This frame carries the cloth seat of a low folding beach chair and is its rear support on soft sand, where it bears up to 850 N. Take the front pivot axis as datum, 133 mm above the sand: 6 mm pins there hold the two sides 442 mm apart between centres, 4.8 mm pins for the folding links lie 397 mm behind and 84 mm below, each pin's stack leaves 19.05 mm for the frame, and the backrest's feet land on top of the sides, 333 mm behind and 40 mm below, with up to 460 N each on a surface that falls 8.5° rearward. The cloth, 300 mm long with closed sleeves that go on before the pins, starts 8 mm behind the datum and loads each side with 420 N down and about 750 N inward; the frame lives in salt water and sun, and 200,000 are needed a year.

Weight, inward pull and sand all ask for one continuous frame, so I bend a single S355 tube, 19.05 x 1.2 mm, then pierce and powder coat it.

- **Crossbar at the rear only.** It keeps the sides apart, and its 342 mm of straight tube presses the sand with 850 / (342 × 19) = 0.13 MPa. The front ends stay open, so the sleeves can slide on.
- **Rails.** They fall 8.5° to suit the backrest's feet, and bend 27.5° down into the rear legs just behind the landing. They run 23 mm past the front pins.
- **Wall.** I estimate up to 250 MPa at full load, to be tested, against 355 MPa yield. A 0.9 mm wall would bring about 320.
- **Bends.** All four have a 50 mm radius, 2.6 diameters. The two at the crossbar are bent 89°, not the 90° of the model: the cloth then draws the sides parallel, as modelled, and stays taut.
- **Holes.** 6.4 and 5.2 mm leave 0.4 mm for coating and play. A 3 mm drain sits at the lowest point of the crossbar, and each rear leg has a 3 mm vent.

The tube weighs 0.74 kg.

The model, in OpenSCAD:

```openscad
/*
Seat frame, drawn upside down: the origin is the middle of the crossbar, y runs forward along the rear legs, and z points out of their underside.

The front pivot axis lies at y = 437.6, z = 165.3. Only FRONT_FOOT and A are reckoned in the standing chair, with y rearward and z up from the sand.
*/

$fn = 96;

TUBE_D = 19.05;
TUBE_R = TUBE_D / 2;
WALL = 1.2;
BEND_R = 50;
DRAIN_D = 3;  // of the vents in the rear legs, and of the drain under the middle of the crossbar
LEG_ANGLE = 50.5;
LEG_PIVOT = 160;
FRAME_X = 221;  // rails and rear legs, from the middle of the chair
REAR_LEG_ANGLE = 36;
REAR_LEG = 120;
REAR_PIVOT = 67;
VENT_AT = 76;
RAIL_ANGLE = 8.5;
RAIL_NOSE = 23;
LONG_D = 6;
SHORT_D = 4.8;
PIVOT_PLAY = 0.4;  // powder and zinc take about 0.16 of it
LONG_HOLE = LONG_D + PIVOT_PLAY;
SHORT_HOLE = SHORT_D + PIVOT_PLAY;
EPS = 0.01;

// The point [y, z] that lies length away, at an angle from y towards z.
function step(point, length, angle) = point + length * [cos(angle), sin(angle)];

FRONT_FOOT = [0, TUBE_R];
A = step(FRONT_FOOT, LEG_PIVOT, LEG_ANGLE);
RAIL_PIVOT = (A[1] - TUBE_R - REAR_LEG * sin(REAR_LEG_ANGLE)) / sin(RAIL_ANGLE);  // both feet on the floor
RAIL = RAIL_PIVOT + RAIL_NOSE;
REAR_KNEE = REAR_LEG_ANGLE - RAIL_ANGLE;

// A bent rod that sets out from the origin along x and turns towards y.
module bend(r, angle) {
    translate([0, BEND_R, 0])
        rotate([0, 0, -90])
            rotate_extrude(angle = angle, $fn = 192)
                translate([BEND_R, 0])
                    circle(r, $fn = 96);
}

// A solid rod along the whole frame, longer by extra at both ends.
module bent_rod(r, half_width, leg, knee, run, extra = 0) {
    setback = BEND_R * tan(knee / 2);  // from the knee's corner to the ends of its bend

    rotate([0, 90, 0])
        cylinder(r = r, h = 2 * (half_width - BEND_R + EPS), center = true);

    for (side = [0, 1])
        mirror([side, 0, 0]) {
            translate([half_width - BEND_R, 0, 0])
                bend(r, 90);
            translate([half_width, BEND_R - EPS, 0])
                rotate([-90, 0, 0])
                    cylinder(r = r, h = leg - setback - BEND_R + 2 * EPS);
            translate([half_width, leg - setback, 0])
                rotate([90, 0, 90])
                    bend(r, knee);
            translate([half_width, leg, 0])
                rotate([knee - 90, 0, 0])
                    translate([0, 0, setback - EPS])
                        cylinder(r = r, h = run - setback + EPS + extra);
        }
}

// A U of tube: its bar on the x axis, its legs along y, each bent on by knee into a further run.
module bent_frame(half_width, wall, leg, holes, knee, run, drain) {
    difference() {
        bent_rod(TUBE_R, half_width, leg, knee, run);
        bent_rod(TUBE_R - wall, half_width, leg, knee, run, extra = 1);

        for (hole = holes)
            translate([0, hole[0][0], hole[0][1]])
                rotate([90, 0, 90])
                    cylinder(d = hole[1], h = 2 * (half_width + TUBE_D), center = true);

        rotate([drain - 90, 0, 0])
            cylinder(d = DRAIN_D, h = TUBE_D);
    }
}

// a small vent under each rear leg
module vents() {
    for (x = [-FRAME_X, FRAME_X])
        translate([x, VENT_AT, 0])
            cylinder(d = DRAIN_D, h = TUBE_D);
}

difference() {
    bent_frame(
        half_width = FRAME_X, wall = WALL, leg = REAR_LEG, knee = REAR_KNEE, run = RAIL, drain = 90 + REAR_LEG_ANGLE,
        holes = [
            [[REAR_PIVOT, 0], SHORT_HOLE],
            [step([REAR_LEG, 0], RAIL_PIVOT, REAR_KNEE), LONG_HOLE]
        ]
    );
    vents();
}
```
